A machine bed stands on hollow M36 levelling screws, and each needs something under it that keeps it from crushing the concrete, 1,200 a year in all. The screw is chamfered 2 mm at 45°, and its end is a flat ring, 32 mm outside and 18 mm inside, which turns under load and must not wander sideways, and an M16 floor anchor passes down through it. One screw can press with 27 kN, the bed's foot plate hangs 12 mm above the floor and must still come down by 5 mm, and the hall is dry.

Bare, the screw's end has about 550 mm² and would press on the concrete with 49 MPa. A disc of 80 mm brings the average down to about 6 MPa. The rim is too thin to carry its full share, so the pressure is higher near the screw. Counting only a spread of 45° through the 4 mm of steel under the screw, the load covers a ring 40 mm outside and 18 mm inside, about 1,000 mm², and presses with 27 MPa. A C20/25 floor bears about 40 MPa under so small a spot well away from its edges, so it carries the disc but not the bare screw.

The foot plate leaves 12 mm and wants 5 of them for levelling, so the disc is 6 mm thick. A recess 37 mm across and 2 mm deep takes the screw's chamfered end with 1 mm of room all round, and keeps it in place as it turns. The 18 mm hole continues the screw's own bore for the anchor.

It is turned complete from C45 bar, which stands up to the turning screw. Blackening is enough in a dry hall.

CAD program (CadQuery, mm):

```python
"""Floor pad."""

import cadquery as cq

LEVEL_D = 36
LEVEL_BORE = 18
PAD_D, PAD_T, PAD_SEAT = 80, 6, 4

result = (
    cq.Workplane("XY")
    .circle(PAD_D / 2)
    .extrude(PAD_T)
    .faces(">Z")
    .workplane()
    .cboreHole(LEVEL_BORE, LEVEL_D + 1, PAD_T - PAD_SEAT)
    .faces(">Z")
    .edges()
    .chamfer(0.5)
    .faces("<Z")
    .edges(cq.selectors.RadiusNthSelector(-1))
    .chamfer(0.5)
)
```
